The side supports of a cart's deck are sheet trays on round slide tubes of 25 mm diameter, which run lower than the deck. Something must fill the 28 mm between the top of each slide tube and the underside of the tray. Two M6 bolts, 45 mm apart, pass down through tray, filler and slide tube. Measured outward from the tray's inner edge they stand at 24 and 69 mm; an upright lip closes the tray at 89 mm, and the inner edge is folded down with a 2 mm inside radius. A tray carries 600 N on two such fillers. Each cart takes four, or 2,400 a year, and they get wet.

The filler is a spacer that works in compression. A square tube of 28 × 28 × 2 mm in S355 gives the height directly. Its two upright walls carry the load down to its flat bottom, which rests along its middle on the round slide tube and so bends between them. Its flat top gives a long seam to the thin tray, which it stiffens.

The load of 300 N on each is small. Even if the bottom were only propped at the walls, 26 mm apart, it would take 300 × 26 / 4 = 1,950 N mm, or 43 MPa over the 68 mm of length that the holes leave. S355 yields at 355 MPa, so stock tube is ample. The bolts may only be drawn snug, because the tube's flat top and bottom would bend inward at full tightening; I accept that to save the mass of a solid bar.

It is sawn square to 81 mm. The outer end butts against the lip and the inner end stops 8 mm short of the tray's edge, clear of the fold. Two 6.6 mm holes go through top and bottom for the M6 bolts. The saddle is welded to the tray but only bolted to the slide tube, so a bent or scratched tube can be changed. Bare S355 would rust in the wet, so saddle and tray are painted together after welding; the saddle's inner end stays open and lets water out.

CAD program (CadQuery, mm):

```python
"""Support saddle. x points outward from the middle of the cart, and the tray's inner edge is at x = 261; z = 0 is the tube's axis."""

import cadquery as cq

support_y = (261, 353)
lip_t = 3
saddle_tube, saddle_bolts_y = (28, 28, 2), (285, 330)
CLEAR = {3: 3.4, 4: 4.5, 5: 5.5, 6: 6.6, 8: 9, 10: 10.5}  # clearance holes; tapped holes are drawn at the thread's size


def corner_r(section):
    return section[2] + 1


def tube(section, start, end):
    """Rectangular tube along x."""
    w, h, t = section
    plane = cq.Workplane("YZ", origin=(start, 0, 0))
    outer = plane.rect(w, h).extrude(end - start).edges("|X").fillet(corner_r(section))
    inner = plane.rect(w - 2 * t, h - 2 * t).extrude(end - start).edges("|X").fillet(corner_r(section) - t)
    return outer.cut(inner)


def make_support_saddle():
    return (
        tube(saddle_tube, support_y[0] + 8, support_y[1] - lip_t)
        .copyWorkplane(cq.Workplane("XY", origin=(0, 0, saddle_tube[1] / 2)))
        .pushPoints([(y, 0) for y in saddle_bolts_y])
        .hole(CLEAR[6])
    )


result = make_support_saddle()
```
